With this knob the owner of a robotic mower sets the cutting height. Datum: the knob's axis; z = 0 is 1 mm above the fixed collar beneath it.

- Spindle: 8 mm round up to z = −3, then 7.5 mm and knurled up to z = 7.5, then a cone down to 6.5 mm at its end, z = 9. One flat, 3 mm from the axis, runs from z = −8 to the top and faces forward at mid-range.
- A clip, 14 mm across, lies round the spindle up to z = −11.
- Collar: 62 mm outside, with a 20 mm hole. A lug on its front, from radius 22 to 29 and 11.25 degrees wide, rises to z = 3.5.
- 15 settings, 24 degrees apart. The knob itself must end the range at 168.75 degrees each way.
- Neighbours leave a circle of 100 mm.
- Turning takes about 1 N m; allow 3 N m against the stop.
- Sun, rain, wet hands.
- 20,000 a year.

Wet hands need a large grip: at 68 mm across, 1 N m takes about 30 N at the rim. Fifteen flutes give hold, and fifteen ticks on top stand for the settings. All alike and evenly spaced round the whole turn, ticks alone would look the same at every height. So the figures 1 to 15, from the lowest cut to the highest, are sunk beside them, about 4 mm high. Their floor is level under the domed top, which makes them 0.3 to 0.6 mm deep. They rise clockwise, because turning the knob anticlockwise raises the cut, and the one at the front stands upright for an owner behind the mower.

That figure is read against a mark on the fixed cover, which is asked of the cover's designer: a raised line straight ahead of the knob's axis, from radius 36 to 48, 1.4 mm wide and 0.5 mm high. A short one would be lost behind the knob's rim, which stands about 14 mm above the cover: to an eye 60 degrees above the level it hides the first 14 / tan 60° = 8 mm, and leaves 6 mm of this line in sight.

The knob is moulded in PA6-GF30, stiff enough for a lasting press fit on the knurl. It is a thin cap, 15 mm high, with five ribs from hub to rim. The hub reaches down to z = −8. Its bore is tight over the top 6 mm, where it bites on the flat and, below the spindle's cone, on 4.5 mm of knurl; it is eased below that, and is steadied by the 8 mm part of the spindle, so a sideways push can't work it loose.

A tooth inside, as wide as the collar's lug and opposite it at mid-range, ends the travel: 360 − 2 x 11.25 = 337.5 degrees. At 3 N m it takes 3 / 0.0255 = 118 N, and a rib ties it to the rim. A small core keeps the tooth from sinking. The outer rim reaches past the collar's edge, so rain runs off outside it.

CAD program (CadQuery, mm):

```python
"""Knob. Fluted, with a tick and a figure for each cutting height. It is pressed onto the spindle's knurled and flatted end; a tooth inside it ends its range."""

import math
import cadquery as cq

DRAFT = 1.2
COVE = 1.5
KNOB_D = 68
KNOB_Z = 243
KNOB_H = 15
SETTINGS = 15
KNOB_STOP_R, KNOB_STOP_H = (22, 29), 3.5
FIGURE_R = 19.8  # the middle of the figures, inside the ticks
DIGITS = "17931", "482", "796413", "7931 46", "746 93", "974631", "971364", "792", "17931 46", "647931"  # 0 to 9, each drawn from key to key of a number pad with 7 at its upper left
LIFT = 20
GEAR_TEETH = 96
PINION_TEETH = 18
LEAD = 8
SPINDLE_Z, SPINDLE_D, SPINDLE_END, SPINDLE_STEP, SPINDLE_FLAT, SLEEVE_TOP = (158, 252), 8, 7.5, 240, 3, 230
KNOB_TURN = LIFT / LEAD * 360 * PINION_TEETH / GEAR_TEETH  # to each side


def tan(degrees):
    return math.tan(math.radians(degrees))


def group(parts):
    """Several bodies on one stack, to be added or cut together."""
    return cq.Workplane().newObject([part.val() for part in parts])


def pin(at, d, tip, root, draft=0.6):
    """An upright boss or core pin, d across at the tip and wider toward the root."""
    wide = d / 2 + abs(tip - root) * tan(draft)
    return (
        cq.Workplane("XZ", origin=(at[0], at[1], 0))
        .polyline([(0, tip), (d / 2, tip), (wide, root), (0, root)])
        .close()
        .revolve(360, (0, 0, 0), (0, 1, 0))
    )


def rib(a, b, tip, root, t=1.4):
    """An upright rib from a to b, t thick at its tip."""
    spread = 2 * abs(root - tip) * tan(0.6)
    plane = cq.Plane(((a[0] + b[0]) / 2, (a[1] + b[1]) / 2, root), (b[0] - a[0], b[1] - a[1], 0), (0, 0, 1))
    return cq.Workplane(plane).rect(math.dist(a, b) + spread, t + spread).extrude(tip - root, taper=0.6)


def around(r, count, start=0):
    return [(r * math.cos(a), r * math.sin(a)) for a in (math.radians(start + 360 * k / count) for k in range(count))]


def flatted(d, flat, z0, z1, draft=0):
    """A round with one flat, that far from the axis at z0, widening toward z1 by the draft."""
    spread = abs(z1 - z0) * tan(draft)
    within = (
        cq.Workplane("XZ")
        .polyline([(-d, z0), (flat, z0), (flat + spread, z1), (-d, z1)])
        .close()
        .extrude(d, both=True)
    )
    return pin((0, 0), d, z0, z1, draft).intersect(within)


def knob_stop(root, tip):
    """The tooth in the knob: together with the lug on the collar it fills what the knob's range leaves of a turn."""
    half, middle = tan((180 - KNOB_TURN) / 2), KNOB_STOP_H / 2
    inner, outer = KNOB_STOP_R
    return (
        cq.Workplane("XY", origin=(0, 0, root))
        .polyline([(-inner, inner * half), (-outer, outer * half), (-outer, -outer * half), (-inner, -inner * half)])
        .close()
        .offset2D(abs(middle - root) * tan(DRAFT), "intersection")
        .extrude(tip - root, taper=DRAFT)
    )


def figure(number):
    """The strokes of a number at the front of the knob, upright for a reader behind it."""
    digits, strokes = str(number), []
    for k, digit in enumerate(digits):
        middle = (len(digits) - 1) * 1.6 - k * 3.2
        for path in DIGITS[int(digit)].split():
            points = [(FIGURE_R + ((int(key) - 1) // 3 - 1) * 1.7, middle - ((int(key) - 1) % 3 - 1) * 0.9) for key in path]
            strokes += [rib(a, b, KNOB_H - 1.2, KNOB_H + 1, 0.6) for a, b in zip(points, points[1:])]
    return strokes


r, hub, seat = KNOB_D / 2, SLEEVE_TOP + 5 - KNOB_Z, SPINDLE_Z[1] - KNOB_Z
step = SPINDLE_STEP - KNOB_Z
rim = r - 0.6
dome = (rim**2 + 2**2) / (2 * 2)  # radius of the top, level at the axis and 2 lower at the rim
lean = math.asin(rim / dome) / 2

knob = (
    cq.Workplane("XZ")
    .polyline([(rim, KNOB_H - 2), (r, 0), (r - 3, 0), (r - 3.5, KNOB_H - 4.8), (6.9, KNOB_H - 3), (6.6, hub), (0, hub), (0, KNOB_H)])
    .threePointArc((dome * math.sin(lean), KNOB_H - dome * (1 - math.cos(lean))), (rim, KNOB_H - 2))
    .close()
    .revolve(360, (0, 0, 0), (0, 1, 0))
)
knob = knob.edges("%CIRCLE").filter(lambda e: abs(e.radius() - rim) < 0.01).fillet(2.5)
knob = knob.edges("%CIRCLE").filter(lambda e: min(abs(e.radius() - (r - 3.5)), abs(e.radius() - 6.9)) < 0.01).fillet(COVE)

knob = knob.union(group(rib(a, b, KNOB_STOP_H + 1, KNOB_H - 2.7) for a, b in zip(around(5.5, 5), around(r - 2.2, 5))))
knob = knob.union(group([knob_stop(KNOB_H - 3.2, 0), rib((2 - r, 0), (-KNOB_STOP_R[1] + 1, 0), 0.5, KNOB_H - 3.6, 2.4)]))

knob = knob.cut(
    group(
        [
            flatted(SPINDLE_END - 0.08, SPINDLE_FLAT - 0.02, seat, seat - 6),  # on the knurl
            flatted(SPINDLE_END + 0.25, SPINDLE_FLAT + 0.1, seat - 6, step, 1),
            flatted(SPINDLE_D - 0.02, SPINDLE_FLAT + 0.25, step, hub - 1, 1),  # and steadied lower down
            pin((0, 0), 5.4, KNOB_H - 2.8, seat - 1, 3),
        ]
    )
)
knob = knob.cut(pin((-26, 0), 2, KNOB_H - 4, -1))  # cores the tooth
knob = knob.cut(group(pin(at, 12, 2.5, KNOB_H + 1, 3) for at in around(r + 5.3, SETTINGS, 180 / SETTINGS)))  # flutes
knob = knob.cut(group(rib(a, b, KNOB_H - 1.8, KNOB_H + 1) for a, b in zip(around(r - 11, SETTINGS), around(r - 5, SETTINGS))))  # ticks
knob = knob.cut(
    group(
        stroke.rotate((0, 0, 0), (0, 0, 1), 360 / SETTINGS * ((SETTINGS + 1) / 2 - n))
        for n in range(1, SETTINGS + 1)
        for stroke in figure(n)
    )
)  # figures, the middle one in front at mid-range

result = knob
```
